- One sheet of the stator of a two-phase stepper motor with 1.8° steps; the stack is 54 mm long and is also the motor's outer body.
- Rotor: 35.06 mm diameter, 50 teeth, with 0.07 mm of air around it.
- End bells centre on the bore with rims of 35.2 js6.
- From the axis, four M3 tie screws pass at (15.5, 25) and each quarter turn.
- Four M4 mounting screws and their driver pass outside, on a 47.14 mm square; allow 10 mm diameter.
- Frame limit: 57.2 mm square.
- Each pole takes 25 turns of 0.6 mm enamelled wire, in up to six layers and six rows, over an insulating liner of 0.8 mm with 0.2 mm of play.
- Each sheet must hold to the next without glue or weld. The stack ends in a different sheet, pierced right through where this one has its pegs, so that none stand out under the end bell.
- 2.14 million a year.

Fifty rotor teeth give a pitch of 7.2°. Eight poles stand 45° apart, which is 6.25 pitches, so neighbouring poles are a quarter pitch out of step, as two phases need. Each pole carries six teeth.

M400-50A in 0.5 mm sheet is blanked on a progressive die. The teeth are 0.91 mm wide at the bore, together 5.5 mm, so a 5.8 mm pole carries their flux. Behind the slots 2.95 mm remains at the flats, for half a pole's 2.9 mm. At the tie holes it is only 1.8 mm inside the hole and 0.9 mm outside, together 2.7 mm: 7% less than half a pole, but about as much as the three teeth that feed it. The backs of the pole shoes are flat, which leaves about 1 mm of iron behind the outermost tooth gaps.

The corners are cut back to 18 mm from the centre planes, so the mounting screws pass. The tie holes are 3.2 mm.

Eight half-sheared pegs of 1.5 mm, 0.25 mm high, sit behind the poles. Each presses into the next sheet with 0.02 mm of interference. Two opposite sides have shallow grooves.

The part in build123d (millimetres):

```python
"""Stator lamination."""

import functools
import math
from build123d import *

FRAME = 56.4
RECESS = 18  # from a centre plane to the wall of a corner recess
RECESS_R = 5
TIE_AT = (15.5, 25)  # one of four, in a pinwheel
TIE_HOLE = 3.2
SHEET = 0.5
GROOVE_AT, GROOVE_W, GROOVE_DEPTH, GROOVE_R = 11.8, 2, 0.4, 0.3
STATOR_CHAMFER = 1.2
POLES = 8
POLE_TEETH = 6
BORE = 35.2
POLE_W = 5.8  # carries the flux of all six teeth
SHOE_BACK = 18.85
SLOT_BACK = 25.25
SLOT_MOUTH = 1.9
SLOT_R = 1.5
SLOT_BACK_R = 8
TOOTH_GAP, TOOTH_DEPTH = 1.3, 0.8
LOCK_D, LOCK_H, LOCK_TIGHT = 1.5, 0.25, 0.02
STATOR_LOCK_AT = 25.5
ROTOR_TEETH = 50
TOOTH_PITCH = 360 / ROTOR_TEETH
LOW = (Align.CENTER, Align.CENTER, Align.MIN)


def slope(degrees):
    return math.tan(math.radians(degrees))


def turned(point, degrees):
    c, s = math.cos(math.radians(degrees)), math.sin(math.radians(degrees))
    return (point[0] * c - point[1] * s, point[0] * s + point[1] * c)


POLE_ANGLES = [k * 360 / POLES for k in range(POLES)]
TIES = [turned(TIE_AT, a) for a in (0, 90, 180, 270)]
STATOR_LOCKS = [turned((0, STATOR_LOCK_AT), a) for a in POLE_ANGLES]
STATOR_GAP_ANGLES = [a + (k - POLE_TEETH / 2 + 1) * TOOTH_PITCH for a in POLE_ANGLES for k in range(POLE_TEETH - 1)]


def slot_corners(inset=0):
    """The winding slot to the right of the top pole, as (x, y, corner radius), from its mouth round to its mouth."""
    half = 180 / POLES
    side, shoe, back = POLE_W / 2 + inset, SHOE_BACK + inset, SLOT_BACK - inset
    tip = shoe * slope(half) - SLOT_MOUTH / 2 / math.cos(math.radians(half))
    left = [(*turned((-SLOT_MOUTH / 2, BORE / 2 - 1), -half), 0), (tip, shoe, 0.3), (side, shoe, SLOT_R - inset), (side, back, SLOT_R - inset)]
    right = [(*turned((-x, y), -2 * half), r) for x, y, r in reversed(left)]
    return [*left, (back * slope(half), back, SLOT_BACK_R - inset), *right]


def rounded_outline(corners):
    with BuildSketch() as outline:
        Polygon(*[c[:2] for c in reversed(corners)], align=None)
        for x, y, r in corners:
            if r:
                fillet(outline.vertices().sort_by_distance((x, y, 0))[0], r)
    return outline.sketch


def stator_corners():
    """The stator's outside, as (x, y, corner radius), clockwise; top and bottom have two grooves each."""
    half, side, c = FRAME / 2, GROOVE_W / 2, STATOR_CHAMFER
    groove = [(-side, half), (GROOVE_DEPTH - side, half - GROOVE_DEPTH), (side - GROOVE_DEPTH, half - GROOVE_DEPTH), (side, half)]
    grooves = [(x + at, y, GROOVE_R) for at in (-GROOVE_AT, GROOVE_AT) for x, y in groove]
    recess = [(RECESS - c, half, GROOVE_R), (RECESS, half - c, GROOVE_R), (RECESS, RECESS, RECESS_R), (half - c, RECESS, GROOVE_R), (half, RECESS - c, GROOVE_R)]
    return [(*turned(corner, -a), corner[2]) for a in (0, 90, 180, 270) for corner in (recess if a % 180 else grooves + recess)]


@functools.cache
def stator_outline():
    with BuildSketch() as outline:
        add(rounded_outline(stator_corners()))
        Circle(BORE / 2, mode=Mode.SUBTRACT)
        with PolarLocations(0, POLES):
            add(rounded_outline(slot_corners()), mode=Mode.SUBTRACT)
        with Locations([Rot(0, 0, a) * Pos(0, BORE / 2) for a in STATOR_GAP_ANGLES]):
            SlotOverall(2 * TOOTH_DEPTH, TOOTH_GAP, rotation=90, mode=Mode.SUBTRACT)
        with Locations(TIES):
            Circle(TIE_HOLE / 2, mode=Mode.SUBTRACT)
    return outline.sketch


outline = stator_outline()
locks = STATOR_LOCKS

with BuildPart() as sheet:
    extrude(outline, amount=SHEET)
    with Locations(locks):
        Cylinder(LOCK_D / 2, LOCK_H, align=LOW, mode=Mode.SUBTRACT)
    with Locations([(*p, SHEET) for p in locks]):
        Cylinder((LOCK_D + LOCK_TIGHT) / 2, LOCK_H, align=LOW)

result = sheet.part
```
